The front of a mower's cutting deck is closed by a row of five loose flaps, which let standing grass in and keep stones from flying out. They hang side by side on one 8 mm rod between skirts 564 mm apart, on a pitch of 104 mm. Spacers fill both ends.

From the rod's axis: the deck's underside is 18 mm above, the blade's cutting plane 73 mm below, and the blade's circle begins 121 mm behind. A flap must cover at least 10 mm below the blade and must never reach it when it swings back. It has to fall shut by its own weight, turn freely when dirty, and take hits from small stones without folding. All five are alike; with 500 mowers that makes 2,500 a year.

I make the flap in one piece, with its hinge curled from the sheet, so nothing is welded on. It is 1.5 mm DC01, soft enough to curl and rib; it is parted and ribbed on the punch press and then curled.

At 111 wide, on a pitch of 112.5, it leaves 1.5 mm to its neighbour. It reaches 88 from the axis and hangs about 15 below the blade. Swung back it still ends well short of the blade's circle, 121 away.

The width comes from closing the front. Flaps 100 wide on the pitch of 104 span only 516 of the 564 between the skirts, and the spacers are only 12 mm tubes round the rod, 23 long. That leaves a slot of 24 mm beside each skirt, and on a slope the flaps slide down the rod and widen the upper one to 41. Stones can fly out there, and on one side the blade's tips run straight toward the slot. At 111 wide, five flaps take 555 of the 564, and no gap can exceed 9 mm. They don't go in beside the spacers, which would make it 601, so I ask the deck's designer to leave both spacers out and to set the pitch to 112.5.

The curl wraps 270° with an inside radius of 4.5. That gives a 9 mm eye on the 8 mm rod, loose enough to work with grit in it, and its outer radius of 6 clears the deck.

Thin sheet would fold across the middle, so two upright ribs, 3 mm high and 52 long at their crests, stand 32 mm either side of centre. The lower corners are rounded by 5 so they don't snag. The flap weighs about 147 g, enough to fall shut. It is zinc plated.

The part in CadQuery (millimetres):

```python
"""Flap. Hangs toward -y from its curl, whose axis is x; the ribs face +z."""

import cadquery as cq

FLAP_W = 111  # five leave 9 in all between the skirts, without spacers
FLAP_T = 1.5
FLAP_DROP = 88
FLAP_CURL = 4.5
FLAP_WRAP = 270
RIB_L, RIB_W, RIB_H, RIB_X, RIB_DOWN = 52, 3, 3, 32, 50


def rib_hood(z):
    """The shape of the two pressed ribs that stand on the plane z."""
    foot = cq.Sketch().rect(RIB_W + 2 * RIB_H, RIB_L + 2 * RIB_H).vertices().fillet(RIB_H + 1)
    return (
        cq.Workplane("XY", origin=(0, 0, z))
        .pushPoints([(-RIB_X, -RIB_DOWN), (RIB_X, -RIB_DOWN)])
        .placeSketch(foot)
        .extrude(RIB_H, taper=45)
    )


back = -FLAP_CURL - FLAP_T
curl = (
    cq.Workplane("XZ")
    .moveTo(0, back + FLAP_T / 2)
    .rect(FLAP_W, FLAP_T)
    .revolve(FLAP_WRAP, (0, 0, 0), (1, 0, 0))
)
flap = (
    cq.Workplane("XY", origin=(0, -FLAP_DROP, back))
    .box(FLAP_W, FLAP_DROP, FLAP_T, centered=(True, False, False))
    .edges("|Z and <Y")
    .fillet(5)
    .union(rib_hood(back + FLAP_T))
    .cut(rib_hood(back))
    .union(curl)
)

result = flap
```
